Inside an electric cylinder, a polyurethane ring of 38 mm bore and 64 mm outside stops the ball nut if it overruns. The nut would strike it with a round nose only 50 mm across, pressing with up to 20 kN, so we want a piece on top of the ring that spreads the blow over all of it. The 32 mm screw turns through both. The ring is glued to the block under it, and this piece is to be glued to the ring. On one side a fixed steel strip stands 33 mm from the screw's axis, and this piece must slide past it as the ring is squeezed. No more than 5 mm of height is free. 180 a year are needed.

Alone, the nose would touch only the ring's inner 829 mm² out of 2,083, and squeeze it two and a half times as hard there. A flat steel washer with the ring's own bore and outside brings the whole ring into play.

Its rim overhangs the nose by 7 mm. At 20 kN the ring pushes back with 9.6 MPa, which bends a 4 mm rim to about 88 MPa, well within mild steel. At 2 mm it would be four times that and the rim would dish.

The 64 mm outside passes the strip with 1 mm to spare, and the 38 mm bore clears the screw by 3 mm. Both gaps hold only while the washer sits centred, so it is lined up with the ring as it is glued; loose, it could slip against the turning screw.

With two plain circles and no tight fits, it is laser-cut from S235 sheet and zinc plated.

The part in FreeCAD (millimetres):

```python
"""Bumper plate. It spreads the ball nut's blow over the lower bumper."""

import FreeCAD as App
import Part
from FreeCAD import Vector

LOW_BUMPER = (38, 64, 30)
BUMPER_PLATE_T = 4

bore, outside = LOW_BUMPER[:2]

plate = Part.makeCylinder(outside / 2, BUMPER_PLATE_T)
result = plate.cut(Part.makeCylinder(bore / 2, BUMPER_PLATE_T))
Part.show(result)
```
